This fixed core of a drone's outrunner motor carries stator and bearings. Heights are from its mount plate.

- Plate: four M4 screws from below on a 30 mm circle, at 45° to x, reaching 9.2 mm into the part. Cooling slots at 23.5 mm radius, ±60° and ±120° from +x.
- Stator: bore 34 mm, from 19 to 37 mm high; keyway 2.1 mm wide at -x. Windings hang down to 14.5 mm, outside 20.4 mm radius. Leads leave at +x, 12 mm wide, and 13 mm in their sleeve, which starts at 30 mm radius.
- Bearings: 22 × 6 mm, starting at 5.7 and 28.5 mm. The upper takes 167 N of upward thrust. The lower must slide, preloaded from below by a spring washer on a shim and a 22 × 1 mm bore circlip, whose upper face is at 4 mm.
- Rotor: its 66.8 mm bore starts at 14 mm, its cap at 37 mm; a 13.6 mm nose reaches down to the upper bearing.
- Peak torque 4.4 N m.
- 1,200 a year.

Bearings and stator must share one axis, so I turn the part from 6061 bar, which also carries heat out of the stator. Vents and notch are milled and the screw holes drilled afterwards.

The upper seat is 21.985 mm for a press fit and ends under a lip 1.5 mm thick with a 19 mm bore, which takes the thrust and clears the rotor's nose. The lower seat is 22.01 mm, so that bearing slides. Below it is the circlip's groove.

The stator sits on a 33.97 mm diameter with adhesive. At 4.4 N m the bond sees about 0.15 MPa. A pin in a 1.98 mm hole at -x sets its angle. The neck below is 39 mm across, which supports the stator and clears the windings by 0.9 mm.

The flange is 64 mm across and 10 mm thick, 4 mm below the rotor. It has five 6 mm vents, four of them over the plate's slots, and a 14 mm notch for the leads. Its M4 threads are 11 mm deep; 1.5 mm of wall is left between them and the groove.

CAD program (build123d, mm):

```python
"""Motor base."""

import math
from build123d import *

ARM_ANGLES = (45, 135, 225, 315)
LEAD_IN = 0.5
MOTOR_PCD = 30
BASE_D, BASE_FOOT_D, BASE_FLANGE, BASE_HUB_D, BASE_H = 64, 56, 10, 39, 36
BASE_VENT_R, BASE_VENT_W, BASE_VENT_ARC, VENT_ANGLES = 23.5, 6, 28, (60, 120, 180, 240, 300)
LEAD_NOTCH_W, LEAD_NOTCH_R = 14, 20.5
BASE_THREAD, BASE_DRILL = 11, 14
BEARING_D = 22
BEARING_W = 6
UPPER_SEAT = BEARING_D - 0.015
LOWER_SEAT = BEARING_D + 0.01
CLIP_Z = 4
CLIP_GROOVE = 23
CLIP_SLOT = 1.1
SHIM = (16, 21.9, 0.5)
WAVE_H = 1.2
BEARING_Z, LIP_D = (CLIP_Z + SHIM[2] + WAVE_H, 28.5), 19
STATOR_Z = 19
STATOR_BORE = 34
KEY_HOLE = 1.98
KEY_Z = STATOR_Z + 3
BOND = 0.03
UP = (Align.CENTER, Align.CENTER, Align.MIN)
DOWN = (Align.CENTER, Align.CENTER, Align.MAX)


def turned(x, y, angle):
    c, s = math.cos(math.radians(angle)), math.sin(math.radians(angle))
    return x * c - y * s, x * s + y * c


def outline(corners, radius=0):
    """A flat outline through corners (x, y) or (x, y, radius), with its corners rounded."""
    points = [c[:2] for c in corners]
    if sum(a[0] * b[1] - a[1] * b[0] for a, b in zip(points, points[1:] + points[:1])) < 0:
        points.reverse()
    with BuildSketch(mode=Mode.PRIVATE) as flat:
        Polygon(*points, align=None)
        for corner in corners:
            if r := corner[2] if len(corner) > 2 else radius:
                fillet(flat.vertices().sort_by_distance((*corner[:2], 0))[0], r)
    return flat.sketch


def section_of(corners):
    """A half section (radius, height) for a revolve about z."""
    return Plane.XZ * outline(corners)


MOTOR_SCREWS = [turned(MOTOR_PCD / 2, 0, angle) for angle in ARM_ANGLES]


def vent_slots(angles):
    with BuildSketch(mode=Mode.PRIVATE) as flat:
        for angle in angles:
            SlotArc(Edge.make_circle(BASE_VENT_R, start_angle=angle - BASE_VENT_ARC / 2, end_angle=angle + BASE_VENT_ARC / 2), BASE_VENT_W)
    return flat.sketch


def drill_point(d):
    return d / 2 / math.tan(math.radians(59))


def tapped_hole(d, core, thread, drilled):
    """A blind tapped hole that goes up from z = 0."""
    with BuildPart(mode=Mode.PRIVATE) as hole:
        revolve(section_of([(0, 0), (d / 2, 0), (d / 2, thread), (core / 2, thread), (core / 2, drilled), (0, drilled + drill_point(core))]), Axis.Z)
    return hole.part


def base_outside():
    seat, foot = (STATOR_BORE - BOND) / 2, (BASE_D - BASE_FOOT_D) / 2
    return [(BASE_FOOT_D / 2, 0), (BASE_D / 2, foot), (BASE_D / 2, BASE_FLANGE - LEAD_IN), (BASE_D / 2 - LEAD_IN, BASE_FLANGE), (BASE_HUB_D / 2, BASE_FLANGE),
            (BASE_HUB_D / 2, STATOR_Z), (seat, STATOR_Z), (seat, BASE_H - 1), (seat - LEAD_IN, BASE_H)]


def base_openings():
    """Five vents and the notch for the leads."""
    with BuildSketch(mode=Mode.PRIVATE) as flat:
        add(vent_slots(VENT_ANGLES))
        with Locations((LEAD_NOTCH_R, 0)):
            RectangleRounded(BASE_D / 2, LEAD_NOTCH_W, 3, align=(Align.MIN, Align.CENTER))
    return flat.sketch


def base_bore():
    """From the foot up, without the circlip's groove."""
    lower, upper, lip = LOWER_SEAT / 2, UPPER_SEAT / 2, BEARING_Z[1] + BEARING_W
    return [(lower + LEAD_IN, 0), (lower, LEAD_IN), (lower, BEARING_Z[1] - 1), (upper, BEARING_Z[1] - LEAD_IN), (upper, lip), (LIP_D / 2, lip), (LIP_D / 2, BASE_H)]


with BuildPart() as base:
    revolve(section_of(base_outside() + base_bore()[::-1]), Axis.Z)
    with Locations((0, 0, CLIP_Z)):
        Cylinder(CLIP_GROOVE / 2, CLIP_SLOT, align=DOWN, mode=Mode.SUBTRACT)
    with Locations((0, 0, KEY_Z)):
        Cylinder(KEY_HOLE / 2, STATOR_BORE, rotation=(0, -90, 0), align=UP, mode=Mode.SUBTRACT)
    extrude(base_openings(), amount=BASE_FLANGE, dir=(0, 0, 1), mode=Mode.SUBTRACT)
    with Locations(*MOTOR_SCREWS):
        add(tapped_hole(4, 3.3, BASE_THREAD, BASE_DRILL), mode=Mode.SUBTRACT)

result = base.part
```
